- Tells a light switch when any of a rotor's three fingers stands over one of three lifting posts, where a lift would crash.
- Datum: the spindle's axis; z = 0 is the upper face of the pulley that it rides on.
- Pulley: M3 threads at radius 25, at 0, 120 and 240 degrees; these directions point at the switch when the fingers are over the posts. The spindle above the face is 15 thick.
- Switch: a fork open toward the axis, its mouth at radius 35, its throat's floor at 41.5, its slot from z = -2.4 to 3.6. A bracket beside it comes in to radius 41.1.
- Fingers and posts touch within 2.3 degrees. The light must go out at least 6 degrees to either side, and stay on between.
- It turns at 60 rpm, indoors, in dry air.
- One per unit, 150 a year; a wrong fitting must not shift the signal.

A flat blank does all of this, so the flag is laser-cut from 1.2 stainless sheet, tumbled and passivated. It needs no paint that could flake.

Three vanes run out to radius 40. That puts them 5 deep into the fork, with 1.5 left to its floor and 1.1 to the bracket. Each is 11 wide and so covers asin(5.5 / 40) = 7.9 degrees to either side, which leaves more than 5 degrees beyond the danger zone for tolerances and stopping. The sheet runs in the middle of the slot, with 2.4 above and below.

One 3.2 hole lies on the middle line of each vane. The flag is therefore the same in all three positions and with either face up, and no fitting can shift the signal. The play in the holes, 0.1 at radius 25, allows 0.23 degree.

The 17 bore clears the 15 spindle: the screws place the flag, not the bore.

The part in build123d (millimetres):

```python
"""Home flag. A vane for each finger, 8 degrees to either side of a lift post. The index of the encoder on the rotor's motor tells the three apart.
A screw on each vane's middle line holds it to the keyed pulley, so the vanes lie alike whichever way round, and whichever face up, it is fitted."""

import math
from build123d import *

SHEET = 1.2
THIRDS = (0, 120, 240)
FLAG_R, FLAG_RING, FLAG_BORE, VANE_W, VANE_SCREW_R, FLAG_HOLE, FLAG_CORNER = 40, 28, 17, 11, 25, 3.2, 0.8
UP = (0, 0, 1)
RIGHT = (1, 0, 0)
BACK = (0, 1, 0)
HANGS = (Align.CENTER, Align.CENTER, Align.MAX)


def at(x, y, z, way=UP):
    """A place whose z axis points the given way."""
    return Location(Plane((x, y, z), x_dir=BACK if way[0] else RIGHT, z_dir=way))


def on(points, z, way=UP):
    return [at(x, y, z, way) for x, y in points]


def ring(radius, angles, turn=0, x=0):
    return [(x + radius * math.cos(math.radians(a + turn)), radius * math.sin(math.radians(a + turn))) for a in angles]


def drill(places, d, depth):
    with Locations(*places):
        Cylinder(d / 2, depth, align=HANGS, mode=Mode.SUBTRACT)


VANE_SCREWS = ring(VANE_SCREW_R, THIRDS)

with BuildPart() as part:
    with BuildSketch() as blank:
        Circle(FLAG_RING / 2)
        with PolarLocations(0, 3):
            Rectangle(2 * FLAG_R, VANE_W, align=(Align.MIN, Align.CENTER))
        Circle(FLAG_R, mode=Mode.INTERSECT)
        fillet(blank.vertices(), FLAG_CORNER)
    extrude(amount=SHEET)
    Hole(FLAG_BORE / 2)
    drill(on(VANE_SCREWS, SHEET), FLAG_HOLE, SHEET)

result = part.part
```
